A 15 kg battery stands in a shallow pan inside a warehouse robot and must not jump out; this piece holds it down and should resist the battery's own weight, 150 N, upwards. Take the face of the frame's cross tube that looks towards the battery as x = 0 and the battery's nominal top as height zero: the battery begins at x = 6 and is 250 mm wide, its folding handle begins at x = 75, and the tube has three M5 threads 24.5 mm up, at the middle and 80 mm to either side. A cover lies 37 mm up. Batteries vary by a millimetre or two in height and get changed in service, and we build 300 robots a year.

Only a strip along the battery's near edge is free, between the tube and the handle, so an angle does the job: one leg on the tube, the other lying on the battery. It is laser cut from 2 mm steel, folded once and zinc plated.

The lower leg is 45 mm deep. It covers 39 mm of the battery and stops 30 short of the handle, which can still be folded up. The upright is 35 mm high, 2 under the cover. At 190 mm wide it takes all three screws.

With 150 N at the very edge of the leg, the bend sees 6.8 N m on 127 mm³, or 53 MPa, which mild sheet bears easily.

The screw holes are upright slots of 10 x 6 mm. The fitter presses the clamp down on the battery and then tightens it, so each battery's own height is taken up without shims.

CAD program (CadQuery, mm):

```python
"""Battery clamp."""

import cadquery as cq

COVER_Z = 276
GROUND = 25
BASE_T = 8
FLOOR = GROUND + BASE_T
TUBE = 25
RAIL_Z = COVER_Z - TUBE / 2
CROSS_HOLES = (-80, 0, 80)
BATTERY = (170, 250, 200)
RUNNER = 4
PAN_T = 2
BATTERY_TOP = FLOOR + PAN_T + RUNNER + BATTERY[2]


def angle_bracket(t, foot, height, width, bend=1):
    """An upright whose outer face is x = 0, on a foot that points to +x; bend is the inner radius, in thicknesses."""
    outer = (bend + 1) * t
    return (
        cq.Workplane("XZ")
        .moveTo(foot, 0)
        .lineTo(outer, 0)
        .tangentArcPoint((0, outer), relative=False)
        .lineTo(0, height)
        .lineTo(t, height)
        .lineTo(t, outer)
        .tangentArcPoint((outer, t), relative=False)
        .lineTo(foot, t)
        .close()
        .extrude(width / 2, both=True)
    )


blank = angle_bracket(PAN_T, 45, COVER_Z - 2 - BATTERY_TOP, 190)
slots = (
    cq.Workplane("YZ")
    .pushPoints([(y, RAIL_Z - BATTERY_TOP) for y in CROSS_HOLES])
    .slot2D(10, 6, 90)
    .extrude(PAN_T)
)
clamp = blank.cut(slots)

result = clamp
```
